Sixteen microtubes must stand upright and warm while a row of plastic sleeves dips into them. Datum: centre of the block's underside.

- Hold tubes 10.8 mm across, with conical floors, in one row at 15 mm pitch. Their tips stand 15 mm above the datum; their collars start 37 mm above the tips.
- Take heat from a 50 W mat under the block, and reach 50 K above the room within ten minutes.
- Sit over a table with a 3 mm pin in the middle, reaching 4 mm above the datum, and M3 screws at x = ±117 in slots along x.
- Take an M3 screw-in temperature sensor and a 5 × 14 mm thermal fuse, with leads leaving to the rear near x = 100.
- Stay within x = ±123 and y = ±10.
- 200 a year.

Even warmth along sixteen tubes asks for a good conductor in one piece, so the block is milled from 6061-T6. It measures 242 × 16 × 31.75 mm. With its holes it weighs 0.27 kg, and 0.27 × 900 × 50 K/50 W gives about four minutes before losses.

The 11 mm holes leave 0.1 mm a side round each tube, 2.5 mm of wall in front and behind, and 4 mm between tubes. They are 16.7 mm deep and end in the drill's cone, which supports the tube's conical floor at the required height.

Over 50 K the block grows by 0.28 mm. A reamed hole in the middle fixes it on the pin, and the M3 threads near its ends let it grow both ways in the slots. Sensor thread and fuse bore lie 3 and 4 mm above the underside, close to the mat, so that they follow its heat.

The model, in OpenSCAD:

```openscad
// Elution block. A tube stands 17 deep in it, and can lean by 0.4 at its mouth. The brief's datum lies at x = 0, y = 118, z = 0.

$fn = 96;
eps = 0.01;

PLATE = 9.53;
PITCH = 0.5;  // ISO metric coarse, M3
POINT = 118;  // drill point
SIDES = [-1, 1];
LANES = 16;
LANE = 15;
LANE_X = [for (k = [0 : LANES - 1]) (k - (LANES - 1) / 2) * LANE];
TUBE_Y = 118;
TUBE_Z = 149;
TUBE_HOLE = 11;
FLAG_D = 3;
TABLE_X = 121;
TABLE_Z = 120.7;
TABLE_TOP = TABLE_Z + PLATE;
LEAD_X = 102;
MAT_T = 1.5;
SPONGE_GAP = 2.25;
SPACER_L = MAT_T + SPONGE_GAP;
SPACER_X = 117;
HEATER_X = TABLE_X;
HEATER_Z = TABLE_TOP + SPACER_L;
HEATER_H = 31.75;
ELUTION_BLOCK_Y = [TUBE_Y - 8, TUBE_Y + 8];
PROBE_X = LEAD_X + 4;
PROBE_Z = HEATER_Z + 3;
FUSE_X = LEAD_X - 4;
FUSE_Z = HEATER_Z + 4;
FUSE_D = 5;
FUSE_IN = 12;
BLOCK_PIN_IN = 4;

function middle(pair) = (pair[0] + pair[1]) / 2;

// The cutters' mouths lie at z = 0 and face +z.
module blind(d, depth) {
    rotate_extrude()
        polygon([
            [0, eps], [d / 2, eps], [d / 2, -depth],
            [0, -depth - d / 2 / tan(POINT / 2)]
        ]);
}

// A blind thread, with its tap drill two pitches deeper.
module tapped(m, depth) {
    r = (m - PITCH) / 2;
    floor_z = depth + 2 * PITCH;
    rotate_extrude()
        polygon([
            [0, eps], [m / 2, eps], [m / 2, -depth],
            [r, -depth], [r, -floor_z],
            [0, -floor_z - r / tan(POINT / 2)]
        ]);
}

// A blind reamed hole that ends in its drill's point.
module reamed(d, depth) {
    r = round((d - 0.2) * 10) / 10 / 2;
    rotate_extrude()
        polygon([
            [0, eps], [d / 2, eps], [d / 2, -depth],
            [r, -depth], [0, -depth - r / tan(POINT / 2)]
        ]);
}

module heater_block(ys, side) {
    difference() {
        translate([-HEATER_X, ys[0], 0])
            cube([2 * HEATER_X, ys[1] - ys[0], HEATER_H]);
        for (s = SIDES)
            translate([s * SPACER_X, TUBE_Y, 0])
                rotate([180, 0, 0])
                    tapped(3, 8);
        translate([0, middle(ys), 0])
            rotate([180, 0, 0])
                reamed(FLAG_D + 0.02, BLOCK_PIN_IN + 0.5);
        translate([side * PROBE_X, ys[1], PROBE_Z - HEATER_Z])
            rotate([-90, 0, 0])
                tapped(3, 7);
        translate([side * FUSE_X, ys[1], FUSE_Z - HEATER_Z])
            rotate([-90, 0, 0])
                blind(FUSE_D + 0.1, FUSE_IN);
    }
}

difference() {
    heater_block(ELUTION_BLOCK_Y, 1);
    for (x = LANE_X)
        translate([x, TUBE_Y, HEATER_H])
            blind(TUBE_HOLE, HEATER_Z + HEATER_H - TUBE_Z - TUBE_HOLE / 2 / tan(POINT / 2));
}
```
